- Job: one side of an open trough that supports and guides an energy chain along a gantry. Two face each other. Half of the troughs hold loose cables instead.
- Chain: 136 mm wide and 52 mm high. Its returning run glides on top of the lower one, and must be kept in line too. Comb bars on the chain help with this.
- Bearers: every 1,710 mm. Each has a 40 mm wide pad with M6 threads 10 mm to either side of the joint between troughs, and 35 mm from the trough's centre line.
- Cables must be able to drop through the middle of the floor.
- Load: about 100 N per metre of trough.
- Room: 152 mm wide in all, as a second row of troughs lies alongside at that pitch, and 80 mm high.
- Grinding dust; 240 a year.

A folded angle in 3 mm DC01 sheet gives wall and floor with one bend, and two of them leave the middle open. The same piece, turned round, makes the other side.

The wall is 70 mm high. Above the floor 67 mm remain, so it guides the lower run fully and the upper one by 15 mm; the chain's comb bars do the rest. The pair stands 146 mm wide outside, which leaves the chain 2 mm on each side. Floor legs of 50 mm carry the chain's edges and leave a 46 mm gap for cables and dust. Loose cables, some only 8 mm thick, sag through that gap if nothing ties them in the 1,710 mm between bearers. The floor therefore has five 6.6 mm holes for cable ties, 285 mm apart about mid-length and 20 mm from the wall's outer face. A tie goes through the hole and round the leg's free edge, and holds the cables down on the leg.

Each piece is 1,710 mm long, from bearer to bearer. A 6.6 mm hole lies 10 mm from each end and 38 mm from the wall's outer face. Over that span the angle sags about 0.3 mm, its own weight included. Two 9 mm holes near each end of the wall have no set use.

Powder coating protects it.

CAD program (build123d, mm):

```python
"""Trough angle. x runs along the trough from mid-length, y inward from the wall's outer face (the trough's centre line is at y = 73), z up from the floor's underside."""

from collections import namedtuple
from build123d import *

TROUGH_L = 1710
TROUGH_W = 146
TROUGH_H = 70
TROUGH_LEG = 50
TROUGH_T = 3
TROUGH_BOLT_Y = 35
TROUGH_BOLT_IN = 10
TROUGH_SIDE_HOLES = (22, 55)
TROUGH_TIE_X, TROUGH_TIE_Y = (-570, -285, 0, 285, 570), 20  # cable ties go through these and round the floor's free edge
CLEAR = {6: 6.6, 8: 9, 10: 11, 12: 13.5, 16: 17.5, 20: 22}  # ISO 273, medium
PITCH = {6: 1, 8: 1.25, 10: 1.5, 12: 1.75, 16: 2, 20: 2.5}
COUNTERBORE, COUNTERBORE_DEPTH = 18, 11  # DIN 974, for M10
X, Y, Z = Vector(1, 0, 0), Vector(0, 1, 0), Vector(0, 0, 1)
STANDING = (Align.CENTER, Align.CENTER, Align.MIN)
Bore = namedtuple("Bore", "at along d depth kind", defaults=["plain"])  # plain, tapped, blind (tapped), reamed, socket (blind, reamed), countersunk, counterbored


def from_top(points, d, top, kind="plain", depth=None):
    return [Bore((x, y, top), (0, 0, -1), d, depth or top, kind) for x, y in points]


def on(origin, z=Z, x=None):
    """A place with its z axis along z and its x axis along x."""
    return Plane(origin, x_dir=x if x is not None else Y if abs(Vector(z).X) > 0.9 else X, z_dir=z).location


def drill(holes):
    """Cuts a hole table into the piece that is being built."""
    for d, depth, kind in sorted({hole[2:] for hole in holes}):
        with Locations(*[on(hole.at, hole.along) for hole in holes if hole[2:] == (d, depth, kind)]):
            Cylinder(d / 2, depth, align=STANDING, mode=Mode.SUBTRACT)
            if kind == "blind":
                Cylinder((d - PITCH[d]) / 2, depth + 2 * PITCH[d], align=STANDING, mode=Mode.SUBTRACT)
            if kind == "countersunk":
                Cone(d, 0, d, align=STANDING, mode=Mode.SUBTRACT)
            if kind == "counterbored":
                Cylinder(COUNTERBORE / 2, COUNTERBORE_DEPTH, align=STANDING, mode=Mode.SUBTRACT)


def trough_holes(length, insets):
    floor = from_top([(end * (length / 2 - inset), TROUGH_W / 2 - TROUGH_BOLT_Y) for end in (-1, 1) for inset in insets], CLEAR[6], TROUGH_T)
    return floor + [
        Bore((end * (length / 2 - 2 * TROUGH_BOLT_IN), 0, z), (0, 1, 0), CLEAR[8], TROUGH_T)
        for end in (-1, 1)
        for z in TROUGH_SIDE_HOLES
    ]


TROUGH_HOLES = trough_holes(TROUGH_L, [TROUGH_BOLT_IN])
TROUGH_HOLES += from_top([(x, TROUGH_TIE_Y) for x in TROUGH_TIE_X], CLEAR[6], TROUGH_T)


def corners(sketch, *points):
    return [sketch.vertices().sort_by_distance((*point, 0))[0] for point in points]


length = TROUGH_L
holes = TROUGH_HOLES

t = TROUGH_T
with BuildPart() as part:
    with BuildSketch(Plane.YZ) as section:
        Polygon((0, 0), (TROUGH_LEG, 0), (TROUGH_LEG, t), (t, t), (t, TROUGH_H), (0, TROUGH_H), align=None)
        fillet(corners(section, (t, t)), t)
        fillet(corners(section, (0, 0)), 2 * t)
    extrude(amount=length / 2, both=True)
    drill(holes)

result = part.part
```
